- Sets an air gripper at the right distance in front of a robot tool's flat leg, so that battens are held in line with a screwdriver.
- Datum: the leg's front face and the gripper's underside.
- The gripper's middle must lie 75 mm ahead of the leg. Its body is 62 wide, 100 deep and 64 high.
- The leg is 8 thick and 54 wide, and ends 12 mm above the gripper's underside.
- Two M6 screws pass from behind the leg into the gripper, 36 up and ±14 across.
- Load: 120 N downward at the gripper's middle, from batten and screwdriver.
- It hangs at the end of a long arm. Wood dust.
- 40 a year.

The gap is fixed: 75 less half the gripper's 100 mm leaves 25 mm. What I choose is how much surface carries the load across it.

120 N at 75 mm makes 9 N m, which tries to tip the gripper down. The screws resist it against the block's lower edge. With the block 40 mm high and the holes in its middle, that lever is 20 mm, so each screw takes 225 N, which is little for M6.

The block is 50 wide, just inside the 54 mm leg, and stays within the gripper's height. Both end faces must be flat and parallel, or the batten sits askew under the screwdriver. I mill it from 6061-T6, which also keeps it light, at about 130 g.

Two 6.6 mm holes let the screws clamp leg, block and gripper together. The four edges along the screws are rounded by 3 mm.

The part in FreeCAD (millimetres):

```python
"""Gripper spacer. The origin is at the gripper's middle, on its underside; Y points back to the leg, whose front face is y = 75."""

import FreeCAD as App
import Part
from FreeCAD import Vector

Y = Vector(0, 1, 0)
CLEARANCE = {3: 3.4, 4: 4.5, 5: 5.5, 6: 6.6, 8: 9, 10: 11, 12: 13.5, 16: 17.5}  # ISO 273, medium

COMB_T = 8
WORK_Y = -75
GRIPPER = (62, 100, 64)
GRIPPER_SPACER = 25
GRIPPER_BOLT_D = 6
GRIPPER_BOLT_GRIP = COMB_T + GRIPPER_SPACER
GRIPPER_BOLT_SEATS = [Vector(x, COMB_T - WORK_Y, 36) for x in (-14, 14)]


def block(xs, ys, zs, r):
    """A box between limits; r rounds the edges along Y."""
    box = Part.makeBox(xs[1] - xs[0], ys[1] - ys[0], zs[1] - zs[0], Vector(xs[0], ys[0], zs[0]))
    edges = [e for e in box.Edges if e.BoundBox.YLength > (ys[1] - ys[0]) / 2]
    return box.makeFillet(r, edges)


def clear(d, grip, seats):
    """Clearance holes through the grip."""
    return [Part.makeCylinder(CLEARANCE[d] / 2, grip + 1, seat - Y * (grip + 0.5), Y) for seat in seats]


part = block((-25, 25), (GRIPPER[1] / 2, -WORK_Y), (16, 56), 3)
for hole in clear(GRIPPER_BOLT_D, GRIPPER_BOLT_GRIP, GRIPPER_BOLT_SEATS):
    part = part.cut(hole)

result = part
Part.show(result)
```
